A crank's 8 mm round rod moves three contact carriers in a busway switch, and this piece links one carrier to it; 9,000 are made a year for indoor use. The carrier's front face is 25 x 31 mm, with two pilot holes for 3.5 mm tapping screws 6.5 mm to the left and right of its centre and 5 mm above it; the rod runs vertically past that face, its axis 12 to 13 mm in front, and during the stroke it wanders from 2 mm left to 1.5 mm right of centre. Plates close the rod's ends, so the link must slip on sideways, from the left, with at most about 1 mm of lost motion along the stroke, and it must pull with 190 N if contacts weld.

The rod needs to drive the carrier both ways yet slide across it, and it can only enter from the side. An open-sided slot does all three. I stamp the hook from 2 mm mild steel as an angle, a foot on the carrier and a web square to the rod, and zinc-plate it.

The slot is 9.1 mm wide, centred 12.5 mm in front of the carrier, which gives the 8 mm rod its play. It ends 7 mm left of centre, 1 mm beyond the rod's farthest point. The front jaw reaches 7 mm to the right and so still covers the rod at both ends of the stroke.

The web stands 4 mm below centre, 9 mm from the screws. The worst pull bends the foot most across its two holes: 190 x 9 / 12.8 = 134 MPa, where the steel yields at 235. Sheet of 1.5 mm would reach about 238 MPa and bend.

CAD program (FreeCAD, mm):

```python
"""Head hook.

From the middle of the carrier's front face x runs right, y up and z forward.
"""

import math

import FreeCAD as App
import Part
from FreeCAD import Vector

BAIL_Y, BAIL_THROW = 55, 30
HEAD_ARM = 26
ROD_D = 8
HOOK_PLAY = 1
STROKE = 2 * HEAD_ARM * math.sin(math.radians(BAIL_THROW)) - HOOK_PLAY
DECK_Y = 130
HEAD = (26, 32, 44)
HEAD_LIFT = 6
HOOK_T, HOOK_X, HOOK_Y, HOOK_FOOT, HOOK_SCREWS = 2, (-15, 12), -4, 15, [(-6.5, 5), (6.5, 5)]
HOOK_THROAT, HOOK_JAW = -7, (7, 13)         # x of the slot's end; x of the front jaw's tip, and its height over the rod
HOOK_H = DECK_Y - HEAD_LIFT - HEAD[2] - BAIL_Y - STROKE / 2
SMALL_CLEAR = 3.9


def line(a, b):
    return Part.LineSegment(a, b).toShape()


def arc(a, b, c):
    return Part.Arc(a, b, c).toShape()


(left, right), (tip, jaw) = HOOK_X, HOOK_JAW

# Section of the bent strip; the inside radius is one thickness
back, front = HOOK_Y - HOOK_T / 2, HOOK_Y + HOOK_T / 2
toe, top = HOOK_Y + HOOK_FOOT, HOOK_H + jaw
r_in, r_out = HOOK_T, 2 * HOOK_T
bend_y, bend_z = back + r_out, r_out
c45 = math.cos(math.radians(45))
section = Part.Wire([
    line(Vector(left, toe, 0), Vector(left, toe, HOOK_T)),
    line(Vector(left, toe, HOOK_T), Vector(left, bend_y, HOOK_T)),
    arc(Vector(left, bend_y, HOOK_T),
        Vector(left, bend_y - r_in * c45, bend_z - r_in * c45),
        Vector(left, front, bend_z)),
    line(Vector(left, front, bend_z), Vector(left, front, top)),
    line(Vector(left, front, top), Vector(left, back, top)),
    line(Vector(left, back, top), Vector(left, back, bend_z)),
    arc(Vector(left, back, bend_z),
        Vector(left, bend_y - r_out * c45, bend_z - r_out * c45),
        Vector(left, bend_y, 0)),
    line(Vector(left, bend_y, 0), Vector(left, toe, 0)),
])
hook = Part.Face(section).extrude(Vector(right - left, 0, 0))

# open-sided slot for the crank's rod
r = (ROD_D + HOOK_PLAY + 0.1) / 2
end = HOOK_THROAT + r
low, high = HOOK_H - r, HOOK_H + r
out, above = right + 1, top + 1             # clear of the strip's edges
slot = Part.Wire([
    line(Vector(end, 0, low), Vector(out, 0, low)),
    line(Vector(out, 0, low), Vector(out, 0, above)),
    line(Vector(out, 0, above), Vector(tip, 0, above)),
    line(Vector(tip, 0, above), Vector(tip, 0, high)),
    line(Vector(tip, 0, high), Vector(end, 0, high)),
    arc(Vector(end, 0, high), Vector(HOOK_THROAT, 0, HOOK_H), Vector(end, 0, low)),
])
hook = hook.cut(Part.Face(slot).extrude(Vector(0, -HOOK_FOOT, 0)))

for x, y in HOOK_SCREWS:
    hook = hook.cut(Part.makeCylinder(SMALL_CLEAR / 2, HOOK_T + 2, Vector(x, y, -1)))

result = hook
Part.show(result)
```
